- A long lead screw turns inside a hollow push rod. This piece keeps its free end from whipping, and is the last stop for the drive nut if a limit switch fails.
- Datum: the shoulder at the screw's end, on the axis; distances run outward.
- Screw tip: 9 mm across, 7 mm long. A steel washer, 15 mm across, is screwed onto its end.
- Rod: anodised aluminium, 19 mm bore. It slides 200 mm over this piece and doesn't turn; the screw does, at about 111 rpm under full load and 180 rpm without load.
- Air must pass as the rod moves.
- Nut: acetal; its end face, a ring from 12.8 to 18.4 mm diameter, strikes at the shoulder's plane with up to 3,000 N.
- 30,000 a year.

The ring rubs on aluminium and is struck by a plastic nut, so acetal suits both jobs, and a plain moulding does it.

It is 18.6 mm across, which leaves 0.2 mm all round in the rod: enough to slide freely, close enough to steady the screw. The bore is 9.1 mm. At 7 mm long it fills the tip up to the washer, and the washer backs it when the nut strikes.

After the edges are broken, nut and ring meet between 12.8 and 17.6 mm, about 115 mm². A blow of 3,000 N makes 26 MPa, well below acetal's yield of some 65 MPa.

One flat, about 0.5 mm deep, serves twice: air passes there, and the gate's stub stays clear of the rod.

The model, in build123d:

```python
"""Tip guide."""

from build123d import *

ROD_BORE = 19
TIP_D = 9
TIP_LENGTH = 7
TIP_GUIDE_D = ROD_BORE - 0.4


def half_section(*points):
    """(r, z) points of a turned shape, in the plane XZ."""
    with BuildSketch(Plane.XZ) as section:
        Polygon(*points, align=None)
    return section.sketch


r, bore = TIP_GUIDE_D / 2, TIP_D / 2 + 0.05
with BuildPart() as guide:
    revolve(half_section((bore + 0.4, 0), (r - 0.5, 0), (r, 0.5), (r - 0.08, TIP_LENGTH - 0.5), (r - 0.5, TIP_LENGTH), (bore, TIP_LENGTH), (bore, 0.4)), Axis.Z)
    with BuildSketch(Plane.YZ):  # a flat takes the gate and lets the rod breathe
        Polygon((-r - 1, 0), (0.45 - r, 0), (0.45 - r, 2), (0.5 - r, TIP_LENGTH), (-r - 1, TIP_LENGTH), align=None)
    extrude(amount=r, both=True, mode=Mode.SUBTRACT)

result = guide.part
```
